This piece tops a gimbal's pan motor, carries its controller and holds the locking ring. Datum: pan axis, z = 0 at the housing's screw seats.

- Housing: 41.6 mm bore, rim at z = 0.8; M2 threads at radius 19, at 60°, 180°, 300°.
- Ring: lip 41.7 mm inside, top at z = 2.05; bore 44.2 above it. Its lugs, 22° wide, also reach in to 41.7 and must pass from below at 0°, 130°, 240°.
- Aircraft plate at z = 8, with 2 mm pins at radius 18.2, 105° and 270°, and a contact shroud 24.6 × 4.3. Its rubber pad, 32 mm outside and 28 mm inside, presses on this piece's deck with 110 N when the ring is closed.
- Controller: 38.4 mm, notched round this piece's screw lobes and button boss and round the pins, top at z = 4.9; M1.6 screws at radius 15.5, 0°, 120°, 240°.
- Radial button at 30°, z = 4.8: 4.4 mm body, radius 16 to 21.9, inward travel 3.5; spring behind to radius 12.5.
- Stop pin, 2 × 5 mm, at 73°, z = 4.8, tip at radius 23.1.
- Pull 98 N; 500 a year.

The ring hooks under a flange on this piece, so the outside is turned from 6061-T6 and hard anodised. Pockets and holes are milled.

A 41.5 mm neck enters the housing's bore and centres the release. The flange above is 43.9 mm and overlaps the ring's lip by 1.1 mm. Three notches, 32° wide, let the ring's lugs pass at assembly.

The deck is 1.2 mm thick. The pad's 110 N acts at radius 15, 4.6 mm inside the side wall: 110 × 4.6 / (2π × 19.6) = 4.1 N mm per mm of wall, or 6 × 4.1 / 1.2² = 17 MPa, and 6061-T6 yields at about 275. The ring takes this force back at the flange, so it adds nothing to the screws. A 25.4 × 5.1 mm window admits the contact shroud, and 2.1 mm holes take the pins. The M2 screws are countersunk, so the deck stays flat under the plate; each carries 98 / 3 = 33 N. Their lobes run the full height and stand on the housing's seats.

The controller hangs on three bosses with 3 mm of thread. The button slides in a 4.5 mm bore in a boss of its own, whose floor at radius 12.5 backs the spring and ends the travel. The stop pin is pressed into the 2.25 mm side wall.

The part in FreeCAD (millimetres):

```python
"""Ring retainer. The housing's screw seats, z = 0 in the brief, lie at z = 28.2 here."""

import math
import FreeCAD as App
import Part
from FreeCAD import Vector

WALL = 1.2
CORNER = 1.6
LEDGE = 0.1
LEAD_IN = 0.3
PILOT_PLAY = 0.1
CLEAR = {1.6: 1.8, 2: 2.2, 2.5: 2.7}
SINK = {1.6: 3, 2: 4.6}  # mouth of the 90 deg countersink; the M2 head lies 0.1 under the face
SMALL_BOSS = 1.9
PIN_D = 2
DRUM_D = 44
ROOM_D = DRUM_D - 2 * WALL
STOP_PIN_L = 5
POST_ANGLES = (60, 180, 300)


def polar(r, angle, z=0):
    return Vector(r * math.cos(math.radians(angle)), r * math.sin(math.radians(angle)), z)


RETAINER_FOOT = 28.2
RETAINER_SHOULDER = 30.3
DECK = (34.9, 36.1)
RETAINER_D, RETAINER_ROOM_D, RETAINER_SCREW_R, RETAINER_LOBE, RETAINER_CORNER = 43.9, 39.4, 19, 2.3, 1.3
NECK_D = ROOM_D - PILOT_PLAY
LUG_ANGLES = (0, 130, 240)
NOTCH_SPAN = 32
RING_STOP_ANGLE, RING_STOP_R = 73, 23.1  # a pin ends the ring's turn where the lock drops in
BUTTON_ANGLE, BUTTON_Z, BUTTON_BOSS_R, BUTTON_BOSS_AT, BUTTON_FLOOR = 30, 33, 3.1, 13.8, 12.5
BUTTON_D = 4.4
BUTTON_PLAY = 0.1
CONTROL_Z = 33.1
CONTROL_SCREW_R = 15.5
CONTROL_ANGLES = (0, 120, 240)
CONTACT_WINDOW = (25.4, 5.1)
KEY_R = 18.2
KEY_ANGLES = (105, 270)
KEY_HOLE = 2.1


def line(start, end):
    return Part.LineSegment(start, end).toShape()


def arc(start, middle, end):
    return Part.Arc(start, middle, end).toShape()


def corner_arc(centre, start, end, r):
    """The short arc about centre."""
    middle = (start + end - centre * 2).normalize()
    return arc(start, centre + middle * r, end)


def raise_up(edges, z0, z1):
    face = Part.Face(Part.Wire(edges))
    face.translate(Vector(0, 0, z0))
    return face.extrude(Vector(0, 0, z1 - z0))


def sunk_hole(d, mouth, at, depth):
    """A hole down from at, with a 90 deg countersink."""
    sink = (mouth - d) / 2
    hole = Part.makeCylinder(d / 2, depth - sink, at - Vector(0, 0, depth))
    return hole.fuse(Part.makeCone(d / 2, mouth / 2, sink, at - Vector(0, 0, sink)))


def radial_hole(d, r0, r1, angle, z):
    """A hole that runs out from the pan axis along angle."""
    return Part.makeCylinder(d / 2, r1 - r0, polar(r0, angle, z), polar(1, angle))


def corner_centre(d, lobe, r):
    """Centre of the round corner between wall and lobe: along the lobe and to its side."""
    _, at, lobe_r = lobe
    reach = d / 2 - r
    y = lobe_r + r
    x = math.sqrt(reach**2 - y**2)
    if x < at:  # the corner runs into the lobe's round end
        x = (reach**2 + at**2 - y**2) / (2 * at)
        y = math.sqrt(reach**2 - x**2)
    return x, y


def pocket(d, lobes, z0, z1, r=RETAINER_CORNER):
    """A round room less its lobes, with the round corners that a cutter leaves."""
    lobes = sorted(lobes)
    edges = []
    for lobe, following in zip(lobes, lobes[1:] + lobes[:1]):
        angle, at, lobe_r = lobe
        out, side = polar(1, angle), polar(1, angle + 90)
        x, y = corner_centre(d, lobe, r)
        half = math.degrees(math.atan2(y, x))
        axis_point = out * max(x, at)
        c0, c1 = out * x - side * y, out * x + side * y
        touch0 = axis_point + (c0 - axis_point) * (lobe_r / (lobe_r + r))
        touch1 = axis_point + (c1 - axis_point) * (lobe_r / (lobe_r + r))
        edges.append(corner_arc(c0, polar(d / 2, angle - half), touch0, r))
        if x > at:
            tip0, tip1 = out * at - side * lobe_r, out * at + side * lobe_r
            edges.append(line(touch0, tip0))
            edges.append(arc(tip0, out * (at - lobe_r), tip1))
            edges.append(line(tip1, touch1))
        else:
            edges.append(arc(touch0, out * (at - lobe_r), touch1))
        edges.append(corner_arc(c1, touch1, polar(d / 2, angle + half), r))
        # the wall up to the next lobe
        x, y = corner_centre(d, following, r)
        start, end = angle + half, following[0] - math.degrees(math.atan2(y, x))
        if end < start:
            end += 360
        edges.append(arc(polar(d / 2, start), polar(d / 2, (start + end) / 2), polar(d / 2, end)))
    return raise_up(edges, z0, z1)


def gap(d0, d1, start, end, z0, z1, r=CORNER):
    """A gap between ribs or lobes, open toward d1, with round corners at d0."""
    centre_r = d0 / 2 + r
    lean = math.degrees(math.asin(r / centre_r))
    reach = math.sqrt(centre_r**2 - r**2)
    middle = (start + end) / 2
    in0, in1 = polar(d0 / 2, start + lean), polar(d0 / 2, end - lean)
    side0, side1 = polar(reach, start), polar(reach, end)
    out0, out1 = polar(d1 / 2, start), polar(d1 / 2, end)
    return raise_up([
        line(out0, side0),
        corner_arc(polar(centre_r, start + lean), side0, in0, r),
        arc(in0, polar(d0 / 2, middle), in1),
        corner_arc(polar(centre_r, end - lean), in1, side1, r),
        line(side1, out1),
        arc(out1, polar(d1 / 2, middle), out0),
    ], z0, z1)


def contact_window():
    length, width = CONTACT_WINDOW
    window = Part.makeBox(length, width, WALL, Vector(-length / 2, -width / 2, DECK[0]))
    uprights = [e for e in window.Edges if e.BoundBox.ZLength > WALL / 2]
    return window.makeFillet(CORNER, uprights)


screw_lobes = [(a, RETAINER_SCREW_R, RETAINER_LOBE) for a in POST_ANGLES]
button_boss = [(BUTTON_ANGLE, BUTTON_BOSS_AT, BUTTON_BOSS_R)]
board_lobes = [(a, CONTROL_SCREW_R, SMALL_BOSS) for a in CONTROL_ANGLES]

neck = Part.makeCylinder(NECK_D / 2, RETAINER_SHOULDER - RETAINER_FOOT, Vector(0, 0, RETAINER_FOOT))
neck = neck.makeChamfer(LEAD_IN, [e for e in neck.Edges if e.BoundBox.ZMax < RETAINER_FOOT + 0.01])
retainer = neck.fuse(Part.makeCylinder(RETAINER_D / 2, DECK[1] - RETAINER_SHOULDER, Vector(0, 0, RETAINER_SHOULDER)))

for angle in LUG_ANGLES:
    retainer = retainer.cut(gap(NECK_D, NECK_D + 10, angle - NOTCH_SPAN / 2, angle + NOTCH_SPAN / 2, RETAINER_SHOULDER, DECK[1]))

floor = RETAINER_FOOT
for top, islands, ledge in (
    (BUTTON_Z - BUTTON_BOSS_R, screw_lobes, 0),
    (CONTROL_Z, screw_lobes + button_boss, 0),
    (DECK[0], screw_lobes + button_boss + board_lobes, LEDGE),
):
    retainer = retainer.cut(pocket(RETAINER_ROOM_D - 2 * ledge, islands, floor, top))
    floor = top

retainer = retainer.cut(contact_window())
for angle in POST_ANGLES:
    retainer = retainer.cut(sunk_hole(CLEAR[2], SINK[2], polar(RETAINER_SCREW_R, angle, DECK[1]), DECK[1] - RETAINER_FOOT))
for angle in CONTROL_ANGLES:
    retainer = retainer.cut(Part.makeCylinder(1.6 / 2, DECK[1] - CONTROL_Z, polar(CONTROL_SCREW_R, angle, CONTROL_Z)))
for angle in KEY_ANGLES:
    retainer = retainer.cut(sunk_hole(KEY_HOLE, KEY_HOLE + 2 * LEAD_IN, polar(KEY_R, angle, DECK[1]), WALL))
retainer = retainer.cut(radial_hole(PIN_D, RING_STOP_R - STOP_PIN_L, RETAINER_D / 2 + 1, RING_STOP_ANGLE, BUTTON_Z))
retainer = retainer.cut(radial_hole(BUTTON_D + BUTTON_PLAY, BUTTON_FLOOR, RETAINER_D / 2 + 1, BUTTON_ANGLE, BUTTON_Z))

result = retainer.removeSplitter()
Part.show(result)
```
